This part is the floor and aft wall of a robot's battery compartment. The front wall, roof and end frames are separate and are welded on afterwards.

Datum: middle of the floor's underside; x aft, y sideways, z up. The floor rests on two 30 mm sill tubes that run fore and aft at y = ±140. The wall reaches up to frame tubes whose undersides are at z = 290. The finished compartment slides in sideways between sills and tubes, and is welded to both. The end frames close the compartment at y = ±248.5. Frame posts stand at x = 78 and x = −102, so stay between them.

A 10 kg pack, 110 mm wide, slides in along y on guide rails welded to the floor. Take 3 g on bumps. Three 24 mm cable grommets pass through the wall at z = 264.5, at y = −108, −20 and 20. Expect road spray. 300 a year.

The guide rails must be welded inside, so the compartment has to stay open until they are in. Floor and aft wall therefore come as one L-shaped sheet, and the separate front wall and roof close it later.

It is 2 mm DC01, laser cut with its three 24 mm grommet holes and six 6 mm drain holes, and folded once at a 2 mm inside radius. The floor is 150 mm deep and 497 mm long, which fills the space between the end frames. The wall's outer face lies at x = 75, 3 mm short of the posts, and its top at 289 mm, 1 mm under the frame tubes. A wall of the full 290 mm would leave no gap for sliding the compartment in: a fold or a frame half a millimetre out would jam it. The welds bridge the 1 mm. The roof and end frames must stop at 289 mm too, which is asked of their designers.

At 3 g the pack presses with about 300 N between sills 280 mm apart. A flat strip alone would see 300 × 280 / 8 over 100 mm³, or 105 MPa. The upright wall stiffens one edge of the floor, and the welded guides stiffen the rest.

The end frames' sills stand 3 mm above the floor, so without drains spray that gets in would lie there and rust the painted sheet. Six 6 mm holes, at x = 0 and ±64 and y = ±200, drain the lanes between and beside the guides and miss the sill tubes.

CAD program (CadQuery, mm):

```python
"""Bay. Its floor and rear wall. Origin: the middle of its underside."""

import cadquery as cq

DECK_Z = 469
SKIN = 1.5
REAR_Y = 255
TUBE = 30
FRAME_TOP = DECK_Z - SKIN
POST_L = 290
FRAME_UNDER = FRAME_TOP - TUBE
SILL_TOP = FRAME_UNDER - POST_L
BAY_W = 150
BAY_T = 2
BAY_H = POST_L - 1  # room to slide in under the frame tubes; the welds bridge it
BAY_END = 5
BAY_L = 2 * (REAR_Y - SKIN - BAY_END)
LOOM_Z, LOOM_Y, LOOM_HOLE = 412, {"power": -108, "front": -20, "signal": 20}, 24
DRAIN_D, DRAINS = 6, [(x, y) for x in (-64, 0, 64) for y in (-200, 200)]  # between and beside the guides, clear of the sills

half, t = BAY_W / 2, BAY_T
bay = (
    cq.Workplane("XZ")
    .moveTo(-half, 0)
    .lineTo(half - 2 * t, 0)
    .tangentArcPoint((half, 2 * t), relative=False)
    .lineTo(half, BAY_H)
    .lineTo(half - t, BAY_H)
    .lineTo(half - t, 2 * t)
    .tangentArcPoint((half - 2 * t, t), relative=False)
    .lineTo(-half, t)
    .close()
    .extrude(BAY_L / 2, both=True)
)
looms = (
    cq.Workplane("YZ")
    .pushPoints([(y, LOOM_Z - SILL_TOP) for y in LOOM_Y.values()])
    .circle(LOOM_HOLE / 2)
    .extrude(BAY_W)
)
drains = (
    cq.Workplane("XY", origin=(0, 0, -1))
    .pushPoints(DRAINS)
    .circle(DRAIN_D / 2)
    .extrude(t + 2)
)

result = bay.cut(looms).cut(drains)
```
